Two of these latches, half a turn apart, hold a 2 kg centrifuge rotor on its drive head at up to 16,000 rpm. That makes 6,000 a year. Origin on the spin axis at the head's underside.

Each turns on a 4 mm pin at x 11.3, y −2.0, between a ledge at z 36 and a cap at z 42.1. Folded in, it must pass a bore of radius 18. Swung out, it must hold over the rotor's ramp, which starts at radius 18, z 36 and rises outward at 15° to radius 22; a bore of radius 23 surrounds it. Pulling the rotor must not free it.

A spring along y −12, z 39 pushes toward +x with about 1.6 N at x 8.6. A post fills the corner x below 4.6, y below −8.5. For release, a 9 mm rod with a cone of 35° half angle comes down the axis, its tip moving from z 42.3 to 34.3. The push must stay under 30 N even after a fast run. Spills and ethanol reach it.

Spinning would throw a plain hook outward and jam it on the ramp. So this latch has a heel on the other side of its pin, which nearly balances the nose. I estimate that 97 N mm remains at top speed, still to be tested.

The outline has a nose, a heel and a tooth, with bevels on two faces. Metal injection moulding forms it in one shot, in 420 stainless, which hardens and resists spills. The pin's hole is reamed to 4.1 mm and both faces are ground to 6 mm, which leaves 0.05 mm above and below.

Folded, it stays within radius 17.6. An 18 degree swing brings the nose about 2 mm over the ramp. Its underside is cut to the same 15 degrees, so it bears on a face and not an edge. It wedges between ramp and cap, and holds while friction on each exceeds tan 7.5° = 0.13. The tooth faces the rod, and its bevelled top edge leads the cone in.

The model, in FreeCAD:

```python
"""Pawl. Its nose wedges over the rotor's ramp; the release rod spreads the teeth. The heel nearly balances the nose, so that it lets go after a fast run."""

import FreeCAD as App
import Part
from FreeCAD import Vector
from math import cos, radians, sin, tan


def slope(angle):
    return tan(radians(angle))


def polar(r, angle):
    return r * cos(radians(angle)), r * sin(radians(angle))


HEAD_R = 18
LEDGE = 36
RAMP = 15
PAWL_T = 6
PAWL_R = 17.6
PAWL_SWING = 18
TOOTH_BEVEL = 1
PIVOT_R = 11.5
PIVOT_ANGLE = -10
PIN_D = 4
ROD_D = 9
ROD_CONE = 35

PIVOTS = [polar(PIVOT_R, PIVOT_ANGLE + a) for a in (0, 180)]


def ramp_z(r):
    return LEDGE + (r - HEAD_R) * slope(RAMP)


PAWL_LOW = LEDGE + 0.05
PAWL_TOP = PAWL_LOW + PAWL_T


def pawl_blank(stock=0):
    """Drawn folded in, then swung out to where it locks; stock is left on both faces for grinding."""
    r, rod, bevel = PAWL_R, ROD_D / 2 + 0.02, PAWL_TOP - TOOTH_BEVEL
    tip = polar(r, -73)
    z = PAWL_LOW - stock
    arc = Part.Arc(Vector(*tip, z), Vector(*polar(r, -64), z), Vector(*polar(r, -55), z))
    points = [polar(r, -55), polar(14.5, -50), (15.5, -6), polar(r, -6), polar(r, 20), (8, 7.5), (-1, 7), (-1, rod), (tip[0], rod), (tip[0], 1),
              (tip[0] + 8 * slope(PAWL_SWING), -4.2), (tip[0], -12.2), tip]
    lines = Part.makePolygon([Vector(x, y, z) for x, y in points])
    face = Part.Face(Part.Wire([arc.toShape()] + lines.Edges))
    blank = face.extrude(Vector(0, 0, PAWL_T + 2 * stock))
    blank = blank.makeFillet(0.6, [e for e in blank.Edges if e.BoundBox.ZLength > 1])
    blank = blank.cut(Part.makeCone(rod, rod + 2 * slope(ROD_CONE), 2, Vector(0, 0, bevel)))
    blank = blank.rotated(Vector(*PIVOTS[0], 0), Vector(0, 0, 1), PAWL_SWING)

    # The nose keeps only what lies above the ramp; the cone reaches past both faces
    low, high = HEAD_R - 1, HEAD_R + 30
    above_ramp = Part.makeCone(low, high, ramp_z(high) - ramp_z(low), Vector(0, 0, ramp_z(low) + 0.02))
    return blank.common(above_ramp)


pin_hole = Part.makeCylinder(PIN_D / 2 + 0.05, PAWL_T + 2, Vector(*PIVOTS[0], PAWL_LOW - 1))

result = pawl_blank().cut(pin_hole)
Part.show(result)
```
